- Male flat-face coupler, ISO 16028 size 10, for a hydraulic motor's case-drain hose.
- Datum: the seat on the block; heights run outward.
- Block: ISO 6149-1 port, M22x1.5, tapped 16.5 deep. The seat lies in a recess 29 across and 2 deep.
- Coupling face at 34: 19.75 outside, 12.7 valve bore; ball race at 26.3, root 17.8, radius 3. The hose coupler slides 16 over it. The diameters are the standard's; the race and the 16 are approximate and must be checked against it before the nipple is made.
- Valve: 12.62 head with a 14.2 collar; its cone must stop at 23.5, with a seal ahead of it. Its spring is 13.6 outside.
- Spring retainer: 15.92 across, 4.5 thick, front at 7 below the datum, held by a DIN 472 16x1 circlip.
- 10 bar inside; 500 N sideways at the face; tightened to 60 Nm.
- Mud and salt. 4,000 yearly.

At 10 bar pressure hardly counts; the tightening and the dragged hose do. The slimmest root is the neck behind the seat, where the port's O-ring needs a 19.7 groove over a 16 bore. At its far end the lever is 37 mm: 500 x 37 = 18.5 Nm, which gives 44 MPa. Tightening pulls with about 60 / (0.2 x 0.022) = 13,600 N on 104 mm², another 131 MPa, and about half its torque twists the neck, 35 MPa of shear. Together that is some 185 MPa, against a yield of about 305 for normalised C45. Turned C45, zinc plated, is enough.

The 16 bore runs from the threaded end almost to the valve's cone, so valve, spring and retainer all go in from behind, and a 16.8 groove takes the circlip. In front only the 12.7 valve bore and its 15.1 seal groove remain.

The nose is straight from 17 to the face, 1 mm more than the approximate 16. If the standard's depth proves to be over 17, the cone behind the nose must move back toward the hexagon.

A hexagon 24 across flats takes the spanner. Its corners are turned to 27.4, so it turns freely in the 29 recess, and it stands 11 mm out of it.

The part in OpenSCAD (millimetres):

```openscad
// Drain nipple.

$fn = 96;

PORT_THREAD = [22, 1.5];
BREAK = 0.3;
HEX_BACK = 1;
NIPPLE_D = 19.75;
NIPPLE_FACE = 34;
NIPPLE_VALVE_D = 12.7;
NIPPLE_RACE = [17.8, 26.3, 3];  // root diameter, z, radius
NIPPLE_AF = 24;
NIPPLE_CORNERS = 27.4;
NIPPLE_HEX_FRONT = 13;
NIPPLE_BORE = 16;
NIPPLE_SEAT = 23.5;
NIPPLE_GROOVE = [15.1, 32.5, 30.3];  // grooves: diameter, front, back
STUD_NECK = -3;  // ISO 6149-2
STUD_END = -15;
STUD_GROOVE = [19.7, 0, STUD_NECK];
RETAINER_BACK = -11.5;
CLIP_THICK = 1;
CLIP_GROOVE = [16.8, RETAINER_BACK + 0.1, RETAINER_BACK - CLIP_THICK];

thread = PORT_THREAD[0];
neck = NIPPLE_AF - 0.5;

function point(corner) = [corner[0] / 2, corner[1]];
function toward(from, to, distance) = from + distance * (to - from) / norm(to - from);

// Half section from (diameter, z) corners; a third number chamfers that corner.
module section(outline) {
    n = len(outline);
    polygon([
        for (i = [0 : n - 1])
            let (corner = outline[i],
                 p = point(corner),
                 before = point(outline[(i + n - 1) % n]),
                 after = point(outline[(i + 1) % n]))
            each len(corner) == 3
                ? [toward(p, before, corner[2]), toward(p, after, corner[2])]
                : [p]
    ]);
}

module groove(size, inside = false) {
    d = size[0];
    front = size[1];
    back = size[2];
    translate([inside ? 0 : d / 2, back])
        square([d / 2, front - back]);
}

module race(root, z, radius) {
    translate([root / 2 + radius, z])
        circle(radius);
}

module flats(across, back) {
    translate([0, 0, back])
        linear_extrude(across)
            difference() {
                circle(across);
                circle(across / 2 / cos(30), $fn = 6);
            }
}

difference() {
    rotate_extrude()
        difference() {
            section([
                [NIPPLE_VALVE_D, NIPPLE_FACE, 0.2],
                [NIPPLE_D, NIPPLE_FACE, 0.5],
                [NIPPLE_D, NIPPLE_HEX_FRONT + 4],
                [neck, NIPPLE_HEX_FRONT + 2],
                [neck, NIPPLE_HEX_FRONT],
                [NIPPLE_CORNERS, NIPPLE_HEX_FRONT - 1.2],
                [NIPPLE_CORNERS, 0, BREAK],
                [thread, 0],
                [thread, STUD_END, 1],
                [NIPPLE_BORE, STUD_END, BREAK],
                [NIPPLE_BORE, NIPPLE_SEAT - (NIPPLE_BORE - NIPPLE_VALVE_D) / 2],
                [NIPPLE_VALVE_D, NIPPLE_SEAT]
            ]);
            race(NIPPLE_RACE[0], NIPPLE_RACE[1], NIPPLE_RACE[2]);
            groove(STUD_GROOVE);
            groove(NIPPLE_GROOVE, inside = true);
            groove(CLIP_GROOVE, inside = true);
        }
    flats(NIPPLE_AF, HEX_BACK);
}
```
